- Removable back of a prosthetic hand. 30 a year; splashes and knocks.
- Datum: the wrist's centre at the palm's lower edge; X toward the thumb, Y to the back from the knuckle pins' plane, Z to the fingers.
- Palm: flat seam at y = 9, M3 threads at (x, z) = (-19, 73.5), (31, 77.5), (-20.5, 15.5), (21, 8). Its opening widens from 45 mm at z = 3 to about 85 mm near the knuckles. The hand's skin lies at y = 12 to 15.5.
- Two knuckle pins, 2.9 x 19 mm, at (-7.8, 83.5), turned 6.5° toward the little finger, and (17.3, 87). Each lies in slots 3 mm high, open to the back, 6.3 to 9.7 mm either side of its middle, and pushes back with up to 20 N.
- Each pin's spring has a 0.65 mm leg, its centre at y = 3.1 and 3.15 mm to the pin's -X side, in a 2 mm slot 7.3 to 12 mm below the pin. It pushes back with 2.5 N.
- A small servo lies loose in its cradle round (22, 46), leaning 22°, its back at y = 3.6.
- Four fingers and the thumb move through the cover's edge. The fingers' roots need slots from 7.3 mm below their pins upward: 12.6 mm wide at the two pins above and at (45.2, 84.9), turned 8.5° toward the thumb, and 11.1 mm wide at (-31.7, 80.5), turned 12.5° the other way. The thumb's base swings in a cut-out on the thumb's side of the line from (26.6, 8) to (45.3, 54.4).

Two pins, two spring legs and a servo all need something behind them, and this cover closes over all five. So it holds them itself, and no separate clips or screws are needed.

- **Pins:** two keys for each reach down the slots to within 0.05 mm of it. At 3.1 x 2.7 mm each, they are compressed with 20 / (2 × 8.4) = 1.2 MPa.
- **Spring legs:** a narrower key, 1.7 mm wide, backs each one.
- **Servo:** a rib 5 mm wide ends on its back.

The keys have 0.15 mm of room at their sides, so the cover drops on from behind. Four countersunk M3 screws hold it.

The skin follows the hand's back. Inside it is hollowed by 3.2 mm, which saves weight and leaves about 3 mm at the middle.

PETG, printed upright, gives the curved skin an even surface. The keys then lie along the layers, which is their strong direction.

The part in CadQuery (millimetres):

```python
"""Hand cover. The back of the hand. The palm's lower edge lies at z = 357.5 here, not at 0"""

import math
import cadquery as cq

GAP = 0.3  # between printed faces that move or meet at a seam
M3_CLEAR = 3.4
M3_SINK = 6.9
CHANNEL_D = 2.0
PALM = [(357.5, -22.5, 33, 8.5, 12, 3.5), (361, -25, 36, 10.5, 13, 3.5), (371, -30, 42, 11.5, 14.5, 3.5), (389, -34.5, 49.5, 11, 15.5, 3.8),
        (405, -37.5, 54, 10.5, 15.5, 4.2), (412, -38.5, 55, 10.5, 15.5, 4.6), (420, -39, 54, 10.5, 15, 4.8), (430, -40, 53.5, 10, 14, 5),
        (438, -41, 54.5, 8.5, 13, 6), (447, -42, 55, 8, 12.5, 6), (456, -42.5, 55.5, 8, 12.5, 6)]
HEEL_Z = PALM[0][0]
BALL_AT, BALL_R, BALL_SLOPE, BALL_RISE = (52, 368), 55, 17, 7  # the ball of the thumb
PAD_AT, PAD_SPREAD, PAD_RISE = (-20, 382), (13, 26), 2.2  # the pad under the little finger
WEBS = [(-20.3, 443.8), (4.3, 447.3), (31.5, 448.5)]  # the dips between the fingers
VALLEY_W, VALLEY_L, VALLEY_DEPTH, WEB_R = 4.5, 24, 1.8, 12
ARCH_X, ARCH_Z, ARCH_R, ARCH_EAR = 19, 444.2, 190, 6.8  # the line of the knuckles
BACK_Y = 9
LID = [(-19, 360.3), (26, 360.3), (49, 408), (49.5, 431), (44.5, 433), (47, 460), (-36, 460), (-30.5, 429), (-35.3, 425), (-31.5, 397), (-25.5, 373)]
BACK_SCREWS = [(-19, 431), (31, 435), (-20.5, 373), (21, 365.5)]
BACK_SCREW_Y = 12.6
LID_HOLLOW, LID_DEEP = [(-15, 378), (12, 378), (32, 405), (38, 425), (-23, 421), (-22, 398)], 3.2
SIZES = {"Little": {"tongue": 10.5}, "Finger": {"tongue": 12}, "Middle": {"tongue": 12}}
FINGERS = {"little": ("Little", -31.7, 438, -12.5), "ring": ("Finger", -7.8, 441, -6.5), "middle": ("Middle", 17.3, 444.5, 0), "index": ("Finger", 45.2, 442.4, 8.5)}
KNUCKLE = {"floor": 7.3}
LONG_LEG = 11.5
COIL_GAP = 0.05
KNUCKLE_SPRING = {"wire": 0.65, "r": 3.1, "turns": 9, "bent": 0}
PIN_HOLE = 3
PIN_D = 2.9
KNUCKLE_PIN_L = 19
SWING_AT = (30.3, -6, 364)
SWING_LEAN = 22
SWING_RANGE = 100
POCKET_WALL = -4
POCKET_L = 50
MICRO_AT = (-17, 3.5, 26.5)
MICRO_W = 12.2
MICRO_NOSE = 6
MICRO_UNDER = 18.5
MICRO_OVER = 4
SIDES = (-1, 1)


def block(x, y, z, at):
    """A box between two values on each axis."""
    box = cq.Workplane("XY").box(abs(x[1] - x[0]), abs(y[1] - y[0]), abs(z[1] - z[0]))
    box = box.translate((sum(x) / 2, sum(y) / 2, sum(z) / 2))
    return cq.Workplane(obj=box.val().moved(at))


def prism(points, depth, radius):
    outline = cq.Sketch().polygon([*points, points[0]]).vertices().fillet(radius)
    return cq.Workplane("XZ", origin=(0, BACK_Y, 0)).placeSketch(outline).extrude(-depth)


def polar(r, degrees):
    return r * math.cos(math.radians(degrees)), r * math.sin(math.radians(degrees))


def ease(t):
    t = min(max(t, 0), 1)
    return t * t * (3 - 2 * t)


def sizes_at(rows, z):
    """A table's sizes at a height, on smooth curves that never overshoot its rows."""
    k = min(max(sum(row[0] <= z for row in rows) - 1, 0), len(rows) - 2)
    step = rows[k + 1][0] - rows[k][0]
    t = (z - rows[k][0]) / step

    def rate(i, column):
        i = min(max(i, 0), len(rows) - 2)
        return (rows[i + 1][column] - rows[i][column]) / (rows[i + 1][0] - rows[i][0])

    def slope(i, column):
        p, q = rate(i - 1, column), rate(i, column)
        return 2 * p * q / (p + q) if p * q > 0 else 0

    return [(1 + 2 * t) * (1 - t) ** 2 * rows[k][c] + t * t * (3 - 2 * t) * rows[k + 1][c] + step * t * (1 - t) * ((1 - t) * slope(k, c) - t * slope(k + 1, c))
            for c in range(1, len(rows[0]))]


def levels(z0, z1, step):
    count = max(round((z1 - z0) / step), 1)
    return [z0 + (z1 - z0) * k / count for k in range(count + 1)]


def closed_section(points, z):
    edge = cq.Edge.makeSpline([cq.Vector(x, y, z) for x, y in points], periodic=True, parameters=list(range(len(points) + 1)))
    return cq.Wire.assembleEdges([edge])


def palm_rise(x, z):
    """What the ball of the thumb, the pad and the valleys add to the palm's front."""
    ball = BALL_RISE * ease((BALL_R - math.dist((x, z), BALL_AT)) / BALL_SLOPE) * (0.45 + 0.55 * ease((z - HEEL_Z + 2) / 12))
    pad = PAD_RISE * math.exp(-((x - PAD_AT[0]) / PAD_SPREAD[0]) ** 2 - ((z - PAD_AT[1]) / PAD_SPREAD[1]) ** 2)
    valleys = sum(VALLEY_DEPTH * math.exp(-((x - wx) / VALLEY_W) ** 2) * ease((z - wz + VALLEY_L) / (VALLEY_L / 2)) for wx, wz in WEBS)
    return ball + pad - valleys


def palm_section(z):
    left, right, front, back, fullness = sizes_at(PALM, z)
    points = []
    for degrees in [*range(90, 180, 9), *range(180, 360, 4), *range(360, 450, 9)]:
        c, s = polar(1, degrees)
        x, full = (left + right) / 2 + c * (right - left) / 2, max(1 - abs(c) ** fullness, 0) ** (1 / fullness)
        points.append((x, back * full if s > 0 else -(front + palm_rise(x, z)) * full))
    return closed_section(points, z)


def knuckle(finger):
    _, x, z, splay = FINGERS[finger]
    return cq.Location((x, 0, z), (0, 1, 0), splay)


SWING = cq.Location(SWING_AT, (0, 1, 0), SWING_LEAN)


def hand_body():
    """The whole palm, before the lid is cut from its back."""
    hand = cq.Workplane(obj=cq.Solid.makeLoft([palm_section(z) for z in levels(HEEL_Z, PALM[-1][0], 3)]))
    # The knuckles' ears are rounded along an arch
    arch = cq.Workplane("YZ", origin=(ARCH_X, 0, ARCH_Z))
    axis = (0, -ARCH_R), (1, -ARCH_R)
    ear = (
        cq.Sketch()
        .polygon([(-11.5, -12), (14, -12), (14, ARCH_EAR), (-6.5, ARCH_EAR), (-11.5, -12)])
        .vertices(">Y")
        .fillet(ARCH_EAR - 0.3)
    )
    waste = arch.polyline([(-20, -7), (20, -7), (20, 30), (-20, 30)]).close().revolve(45, *axis)
    waste = waste.cut(arch.placeSketch(ear).revolve(45, *axis))
    hand = hand.cut(waste.rotate((ARCH_X, 0, ARCH_Z - ARCH_R), (ARCH_X, 1, ARCH_Z - ARCH_R), -25))
    for x, z in WEBS:
        saddle = 13
        dip = (
            cq.Workplane("XZ", origin=(x, 2.5, z))
            .moveTo(0, WEB_R)
            .circle(WEB_R)
            .revolve(180, (0, -saddle), (1, -saddle))
            .rotate((x, 2.5, z - saddle), (x + 1, 2.5, z - saddle), -90)
        )
        hand = hand.cut(dip)
    for finger, (size, *_) in FINGERS.items():
        half = SIZES[size]["tongue"] / 2 + GAP
        hand = hand.cut(block((-half, half), (-20, 20), (-KNUCKLE["floor"], 20), knuckle(finger)))
    hand = hand.cut(block((POCKET_WALL, 40), (-30, 30), (0, POCKET_L), SWING))
    # the cut-out's wall leans back for the opposed thumb
    lean = SWING * cq.Location((0, 0, 0), (0, 0, 1), 90 - SWING_RANGE)
    return hand.cut(block((POCKET_WALL, 0), (-30, 0), (0, POCKET_L), lean))


def pin_slots(finger, play=0.0):
    """The slots beside an inner knuckle, in which its pin drops in from the back"""
    half = SIZES[FINGERS[finger][0]]["tongue"] / 2 + GAP
    return [(side * (half + play), side * (KNUCKLE_PIN_L / 2 + 0.2 - play)) for side in SIDES], (-PIN_HOLE / 2 + play, PIN_HOLE / 2 - play)


def leg_slot(play=0.0):
    """An inner knuckle's spring drops in with its pin, and its long leg lies in this slot"""
    return [side * (CHANNEL_D / 2 - play) - coil_half(KNUCKLE_SPRING) for side in SIDES], (play - LONG_LEG - 0.5, -KNUCKLE["floor"] - play)


def coil_half(spring):
    """From the middle of a spring to each leg."""
    return (spring["turns"] + spring["bent"] / 360) * (spring["wire"] + COIL_GAP) / 2


cover = hand_body().intersect(prism(LID, 20, 2)).cut(prism(LID_HOLLOW, LID_DEEP, 4))

for finger in ("ring", "middle"):  # keys that shut the inner knuckle pins in and bear their springs' legs
    slots, z = pin_slots(finger, 0.15)
    for x in slots:
        cover = cover.union(block(x, (PIN_D / 2 + 0.05, BACK_Y + 0.5), z, knuckle(finger)))
    x, z = leg_slot(0.15)
    cover = cover.union(block(x, (KNUCKLE_SPRING["r"] + KNUCKLE_SPRING["wire"] / 2, BACK_Y + 0.5), z, knuckle(finger)))

# a rib that holds the micro servo down
x, y, z = MICRO_AT
cover = cover.union(
    block(
        (x + MICRO_NOSE - 5, x + MICRO_NOSE),
        (y + MICRO_W / 2, BACK_Y + LID_DEEP - SWING_AT[1] + 0.5),
        (z - MICRO_OVER + 1, z + MICRO_UNDER - 1),
        SWING,
    )
)

# For countersunk M3 screws whose heads lie under the curved face
screws = [(z, x) for x, z in BACK_SCREWS]
cover = (
    cover.copyWorkplane(cq.Workplane("ZX", origin=(0, BACK_SCREW_Y, 0)))
    .pushPoints(screws)
    .cskHole(M3_CLEAR, M3_SINK - 0.2, 90, depth=5)
    .pushPoints(screws)
    .circle(M3_SINK / 2)
    .cutBlind(8)
)

result = cover
```
